Your part is the corner joint by which a drone's landing gear hangs from its hub. Four go in each craft, 800 a year.

Datum is the axis of a horizontal M3 screw. Along it, your part fills the 16 mm between a flat leg and the end of a 6 mm rod, and is clamped there with about 830 N. A vertical M3 screw comes up from below into a standoff, whose flat lower end is 5 mm above the datum axis. The standoff's axis is 9.5 mm outboard and 12 mm from the leg's face.

A landing puts 40 N through the standoff. A battery passes 6 mm inboard of the datum axis, so stay clear of it. The joint mustn't slip or settle. Left and right, front and rear should all use the same piece.

Two screws at right angles and four flat seats: a length of flat bar already has them. Aluminium bar of 16 x 10 mm fills the gap between leg and rod with its width, and its top lies 5 mm above the horizontal screw, where the standoff ends. So the bar's own faces are the seats, and only sawing and drilling remain. In 6061-T6 it won't creep under 830 N as a plastic block would.

I saw it 18.5 mm long, 4.5 mm past each hole axis. That keeps it out of the battery's way and leaves 2.8 mm of metal beyond each hole.

Both holes are 3.4 mm and go right through. With 9.5 mm between their axes they pass without meeting, 6.1 mm apart. The vertical one sits 4 mm off the middle of the width, to meet the standoff. Turned over, the same block serves the other end of its rod; the diagonally opposite corner takes it the same way up, after a half turn. Hole edges are chamfered 0.3 mm so that no burr holds a seat open.

CAD program (FreeCAD, mm):

```python
"""Gear block. The rod's screw runs along y through the origin, the standoff's along z; the leg lies at -y."""

import FreeCAD as App
import Part
from FreeCAD import Vector

M3_CLEAR = 3.4
EDGE = 0.3  # chamfer of the holes' edges
ROD_L = 120
ROD_X = 49.5
GEAR_X, GEAR_Y = 59, 48
BLOCK_W, BLOCK_H, BLOCK_NOSE = 16, 10, 4.5  # flat bar, and how far it runs past each hole

reach = GEAR_X - ROD_X
block = Part.makeBox(reach + 2 * BLOCK_NOSE, BLOCK_W, BLOCK_H, Vector(-BLOCK_NOSE, -BLOCK_W / 2, -BLOCK_H / 2))
rod_hole = Part.makeCylinder(M3_CLEAR / 2, BLOCK_W, Vector(0, -BLOCK_W / 2, 0), Vector(0, 1, 0))
standoff_hole = Part.makeCylinder(
    M3_CLEAR / 2, BLOCK_H, Vector(reach, (ROD_L - BLOCK_W) / 2 - GEAR_Y, -BLOCK_H / 2)
)
block = block.cut(rod_hole).cut(standoff_hole)
block = block.makeChamfer(EDGE, [e for e in block.Edges if isinstance(e.Curve, Part.Circle)])

result = block
Part.show(result)
```
